When the hand lets go, this spring must open the lever of a vaccination syringe and so refill it, up to 2,000 times a day, wet and sometimes in boiling water. The lever swings 19.7° on a 4.3 mm pin, and the push rod acts 76.5 mm above that pin: at the rod we want at least 8 N with the lever open and at most 20 N with it closed. From the pin's axis, the lugs leave 14.8 mm of width, and near the pin there are 15 mm of room in front and, with the lever closed, 11 mm behind; farther up, with the lever open, the handle's inner wall lies about 32 mm in front at 28 mm height and the lever's about 26 mm behind at 27 mm height. Plan for 100,000 a year.

A torsion spring fits the space between the lugs and pushes directly on both walls. Stainless 301 wire stands the water.

Wire of 2.5 mm, a mean coil radius of 9 mm and 4.3 turns give about 24 N mm per degree, legs included. The coil's middle sits 5.6 mm above the pin's axis, so the walls' push on the legs passes about 33 mm from the pin's axis but only 28 mm from the coil's middle. The lever thus gets 33 / 28 = 1.18 times the coil's torque, and its swing winds the coil by 1.18 × 19.7 = 23.2°. Fitted with 35° of preload, the spring would pull the rod with 24 × 35 × 1.18 / 76.5 = 13 N, and after the swing with 24 × 58.2 × 1.18 / 76.5 = 21.5 N, which is 1.5 N too much. The legs must be set for 25° of preload instead: that gives 24 × 25 × 1.18 / 76.5 = 9.3 N, and after the swing 24 × 48.2 × 1.18 / 76.5 = 17.8 N. The coil is 11.2 + 2.5 = 13.7 mm wide, inside the 14.8 mm.

With 25° of preload, the closed stress is 32 × 1,157 / (π × 2.5³) × 1.115 = 841 MPa, with the factor for curvature. The wire is stress relieved after coiling, and its life has to be tested.

The coil is much wider than the pin and hangs on it, pressed upward by the legs. These are straight, 36 mm in front and 31 mm behind, and wire bending needs no hooks on them. Free, they stand 25° wider apart than drawn.

The model, in build123d:

```python
"""Return spring, as fitted with the lever open.

The origin is the coil's middle, 5.5 mm above the pin's axis and 0.8 mm in front of it; x runs back and z up.
"""

from math import cos, radians, sin
from build123d import *

WIRE = 2.5
SPRING_R = 9
SPRING_PITCH = 2.6
SPRING_TURNS = 4
FRONT_LEG, FRONT_LEAN, REAR_LEG, REAR_LEAN = 36.1, 38, 31, 33
WRAP = 360 * SPRING_TURNS + 180 - FRONT_LEAN - REAR_LEAN
SPRING_RISE = SPRING_PITCH * WRAP / 360


def leg_tip(side):
    """Root and tip of the spring's front (-1) or rear (1) leg, about the coil's middle."""
    length, lean = (FRONT_LEG, radians(FRONT_LEAN)) if side < 0 else (REAR_LEG, radians(REAR_LEAN))
    root = Vector(side * SPRING_R * cos(lean), -side * SPRING_RISE / 2, -SPRING_R * sin(lean))
    return root, root + Vector(side * sin(lean), 0, cos(lean)) * length


(root, tip), (rear_root, rear_tip) = leg_tip(-1), leg_tip(1)
start = Plane((0, root.Y, 0), (root.X, 0, root.Z), (0, -1, 0))
with BuildPart() as spring:
    with BuildLine() as wire:
        Line(tip, root)
        add(start * Edge.make_helix(SPRING_PITCH, SPRING_RISE, SPRING_R))
        Line(rear_root, rear_tip)
    with BuildSketch(Plane(tip, z_dir=root - tip)):
        Circle(WIRE / 2)
    sweep(path=wire.wire(), transition=Transition.TRANSFORMED)

result = spring.part
```
